- Holds a thin sensor lead clear of a turning gear at the root of a robotic thumb; 400 are needed a year.
- Datum: the thumb's upright swing axis for distances to the front; the bend axis for heights.
- It sits at the top of a gap in the thumb's block. The gap is 9.6 mm wide from 5.8 mm forward. Behind that, down to its rear wall at 4.7 mm, its upper corners are rounded by 2.1 mm.
- The block's top is 9.2 mm up, and nothing may stand above it but the block's own round bearing shoulder. This is 11.4 mm across, on the swing axis, and overhangs the gap's rear wall by 1 mm.
- Below, the thumb's cheeks turn about an axis 10.5 mm forward, with a radius of 7.7 mm.
- The lead is 0.8 mm wide and 0.06 mm thick. It leaves the block beside the gap's rear wall, at 7.8 mm height, and needs at least 2.5 mm of bonded length before it hangs free, 2 mm off centre.
- Load: only the lead's own pull. Grease is near.

The lead needs a small roof to be bonded under, and almost nothing pulls on it. A printed PA12 plate is enough and needs no tool at 400 a year.

The plate is 1.2 mm thick. Its underside, 8 mm up, clears the turning cheeks by about 0.5 mm, and its top is flush with the block. It is 9.2 mm wide, so it slides into the gap from the front with 0.2 mm on each side for adhesive. It can't drop in from above, as the tongue's end lies under the bearing shoulder.

A tongue 5.4 mm wide reaches back to the gap's rear wall. A full-width plate would foul the rounded corners there: they begin 2.7 mm off centre, exactly where the tongue ends. The tongue also sets how deep the plate goes.

The front edge lies 8.5 mm forward. That gives 2.7 mm of full-width underside for bonding the lead, which hangs free from there on.

CAD program (build123d, mm):

```python
"""Flex guide. A roof over the sector; the thumb's flex is bonded under it, and is free from its front edge on."""

from build123d import *

Z = Vector(0, 0, 1)
SIDE_PLAY = 0.1
BLOCK_Z = (-9.8, 9.2)
BLOCK_GAP = 4.8
GAP_STEP = -5.8
GAP_FLOOR = -4.7
FLEX_GUIDE_FRONT, FLEX_GUIDE_Z, FLEX_GUIDE_TONGUE = -8.5, 8, 2.7


def outline(corners=(), discs=()):
    """A polygon of corners (u, v) or (u, v, radius), joined with discs (u, v, radius)."""
    with BuildSketch() as sketch:
        if corners:
            Polygon(*(c[:2] for c in corners), align=None)
        for u, v, radius in (c for c in corners if len(c) > 2 and c[2]):
            fillet(sketch.vertices().sort_by_distance((u, v))[0], radius)
        for u, v, radius in discs:
            with Locations((u, v)):
                Circle(radius)
    return sketch.sketch


def along_z(sketch, z0, z1, mode=Mode.ADD):
    """Extrudes a sketch in x, y."""
    return extrude(Plane.XY.offset(min(z0, z1)) * sketch, abs(z1 - z0), dir=Z, mode=mode)


half = [(BLOCK_GAP - 2 * SIDE_PLAY, FLEX_GUIDE_FRONT), (BLOCK_GAP - 2 * SIDE_PLAY, GAP_STEP), (FLEX_GUIDE_TONGUE, GAP_STEP), (FLEX_GUIDE_TONGUE, GAP_FLOOR)]
with BuildPart() as part:
    along_z(outline([*half, *((-x, y) for x, y in half[::-1])]), FLEX_GUIDE_Z, BLOCK_Z[1])

result = part.part
```
